Two belt stages drive a robot's shoulder, and this upright shaft joins them: a large pulley takes the motor's belt, and a pinion drives the next one.

Distances run down from the upper bearing's top face.

- Two ball bearings, bore 8 mm, inner rings 10.6 mm outside. They span 34 mm over their inner rings, with centres 29 mm apart. The shaft must hold them under a light axial preload.
- Pulley: bore 8 mm, from 34 to 44 mm, M3 set screw at 39 mm.
- Pinion: bore 8 mm, from 44 to 61 mm, M3 set screw at 58.5 mm on the same side; its belt's middle is at 50 mm.
- Load at the pinion: 0.51 N m, with 134 N of sideways pull. The motor's belt pulls the large pulley sideways with 48 N.
- Room above the datum: 4 mm.
- Clean room, 200 a year.

The pinion hangs below both bearings, so bending comes first. Its pull acts 50 - 31.5 = 18.5 mm from the lower bearing's centre: 134 x 18.5 = 2,480 N mm. The motor's belt adds at most 48 x 7.5 = 360 N mm. On a shaft just under 8 mm that makes 57 MPa, which stainless 303 carries well without any coating to flake.

The shaft is turned from bar. A head of 10.5 mm diameter and 1.5 mm height rests on the upper inner ring and stays clear of the outer one. The rest is 7.97 mm in diameter, and the 0.03 mm of play is room for retaining compound. While the compound sets, the lower inner ring stands on a sleeve longer than the shaft's free end, the housing rests only on its bearings' flanges, and a 25 N weight presses on the head. That preloads both bearings, so no thread or nut is needed.

Two flats, 0.5 mm deep and on one side, give the set screws a firm seat and keep their burrs out of the bores. The shaft ends flush with the pinion at 61 mm. A centre hole there can support the slim end in the lathe.

CAD program (build123d, mm):

```python
"""Reach countershaft, drawn head down: z = 0 is the head's free face, z runs towards the pinion, and the brief's datum is at z = 1.5."""

import math
from build123d import *

EDGE = 0.4  # lead-in on turned edges
CENTRE_HOLE = 2.5


def height(steps, count=None):
    """Length of the first count steps of a turned piece."""
    return sum(step[-1] for step in steps[:count])


F688 = (8, 16, 5, 10.6, 18)
FLAT = 0.5  # depth of a set screw's flat
COUNTER_HEAD = (10.5, 1.5)
REACH_COUNTERSHAFT, REACH_FLATS = ([COUNTER_HEAD, (F688[0] - 0.03, 61)], []), [(36.5, 44.5), (55.5, 62.5)]
DOWN = (Align.CENTER, Align.CENTER, Align.MAX)


def on_top(points, z):
    """Places on a face that looks up."""
    return [Pos(x, y, z) for x, y in points]


def centre_hole():
    with BuildPart(mode=Mode.PRIVATE) as hole:
        Cone(0, CENTRE_HOLE / 2, CENTRE_HOLE / 2 / math.tan(math.radians(30)), align=DOWN)
    return hole.part


def cut(tool, places):
    with Locations(*places):
        add(tool, mode=Mode.SUBTRACT)


def profile(steps, bore=False, edge=EDGE):
    """Points (radius, z) along turned steps, with a lead-in on every square outside corner."""
    points, z = [], 0
    for step in steps:
        points += [p for p in ((step[0] / 2, z), (step[-2] / 2, z + step[-1])) if p not in points]
        z += step[-1]
    inward = 1 if bore else -1
    ends = [(points[0][0] + 3 * inward, 0), *points, (points[-1][0] + 3 * inward, z)]
    out = []
    for a, p, b in zip(ends, ends[1:], ends[2:]):
        face, side = (a, b) if a[1] == p[1] else (b, a)
        if face[1] == p[1] and side[0] == p[0] and (face[0] - p[0]) * inward > 0:
            c = min(edge, 0.4 * abs(face[0] - p[0]), 0.3 * abs(side[1] - p[1]))
            pair = [(p[0] + inward * c, p[1]), (p[0], p[1] + math.copysign(c, side[1] - p[1]))]
            out += pair if face is a else pair[::-1]
        else:
            out.append(p)
    return out


def turned(outside, bore, edge=EDGE):
    """The half section of a turned piece, to be revolved about z."""
    inside = profile(bore, True, edge) if bore else [(0, 0), (0, height(outside))]
    with BuildSketch(Plane.XZ, mode=Mode.PRIVATE) as section:
        Polygon(*profile(outside, False, edge), *inside[::-1], align=None)
    return section.sketch


steps = REACH_COUNTERSHAFT
flats = REACH_FLATS

with BuildPart() as shaft:
    revolve(turned(*steps), Axis.Z)
    cut(centre_hole(), on_top([(0, 0)], height(steps[0])))
    for start, end in flats:
        with Locations((F688[0] / 2 - FLAT, 0, start)):
            Box(1, F688[0], end - start, align=(Align.MIN, Align.CENTER, Align.MIN), mode=Mode.SUBTRACT)

result = shaft.part
```
